This part clamps a quadcopter's compass mast to its foot. Users undo it by hand to pack the aircraft.

Take the end face of the foot's stud as datum, z up, in mm.
- The stud is threaded M10 x 1 from z 0 down to -11. The foot's flange is at z -13.5, and nuts on it come within 11 of the axis.
- The mast's lower end stands on the stud. It has a flange of 8.6 diameter, up to z 3.5, and above that a sleeve of 5.9 diameter, up to z 14.5.
- The mast widens again higher up, so this part goes on before the mast is bonded.

A sideways knock of 20 N at z 87.5 tries to tilt the mast off the stud. Outdoor use; 500 a year.

To clamp a flange on a threaded stud I use a long nut with an inner shoulder, turned from aluminium 6061-T6 and anodised.

The M10 x 1 thread is 14.5 mm long. Above it, a shoulder bears on the mast's flange, and a 6 mm bore surrounds the sleeve up to its top. The lower end stops 0.6 mm above the foot, so tightening always clamps the mast and never jams on the foot.

The knock gives 20 x 87.5 = 1,750 N mm at the stud's end. About the flange's edge that is 1,750 / 4.3 = 407 N, or 14 MPa on the 30 mm² ring.

Outside, the collar is 13 mm in diameter, well inside the nuts, and tapers to 8.5 mm at the top. Six milled flutes on the taper, 0.5 mm deep, give fingers a grip. They leave about 0.7 mm of wall at the tip.

The part in OpenSCAD (millimetres):

```openscad
// Mast collar. Its lower end is on z = 0, which is 12.9 below the end face of the foot's stud.
//
// The heights among the constants (MAST_STUD_Z, FERRULE_TOP, COLLAR_CONE_Z, COLLAR_Z, FLUTE_Z) are from the underside of the foot.

$fn = 96;

MAST_THREAD = 10;
MAST_THREAD_PITCH = 1;
MAST_STUD_Z = 15.5;
FERRULE_FLANGE_T = 3.5;
FERRULE_TOP = 30;
COLLAR_Z = 2.6;
COLLAR_D = 13;
COLLAR_CONE_Z = 15.5;
COLLAR_TIP_D = 8.5;
COLLAR_BORE = 6;
COLLAR_THREAD_L = 14.5;
FLUTES = 6;
FLUTE_D = 4;
FLUTE_DEPTH = 0.5;
FLUTE_Z = 17;

slope = (COLLAR_D - COLLAR_TIP_D) / 2 / (FERRULE_TOP - COLLAR_CONE_Z);

// Radius and height, on the collar, of the ball cutter's centre at height z.
function flute_end(z) = [
    COLLAR_D / 2 - slope * (z - COLLAR_CONE_Z) + FLUTE_D / 2 - FLUTE_DEPTH,
    z - COLLAR_Z
];

r = COLLAR_D / 2;
core = (MAST_THREAD - MAST_THREAD_PITCH) / 2;
top = FERRULE_TOP - COLLAR_Z;
shoulder = MAST_STUD_Z + FERRULE_FLANGE_T - COLLAR_Z;
low = flute_end(FLUTE_Z);
high = flute_end(FERRULE_TOP + 2);

module flute() {
    run = high - low;
    translate([low[0], 0, low[1]])
        rotate([0, atan2(run[0], run[1]), 0]) {
            cylinder(d = FLUTE_D, h = norm(run));
            sphere(d = FLUTE_D);
        }
}

module collar() {
    difference() {
        rotate_extrude()
            polygon([
                [MAST_THREAD / 2, 0.2],
                [MAST_THREAD / 2 + 0.2, 0],
                [r - 0.5, 0],
                [r, 0.5],
                [r, COLLAR_CONE_Z - COLLAR_Z],
                [COLLAR_TIP_D / 2, top],
                [COLLAR_BORE / 2, top],
                [COLLAR_BORE / 2, shoulder],
                [core, shoulder],
                [core, COLLAR_THREAD_L],
                [MAST_THREAD / 2, COLLAR_THREAD_L]
            ]);
        for (i = [0 : FLUTES - 1])
            rotate([0, 0, i * 360 / FLUTES])
                flute();
    }
}

collar();
```
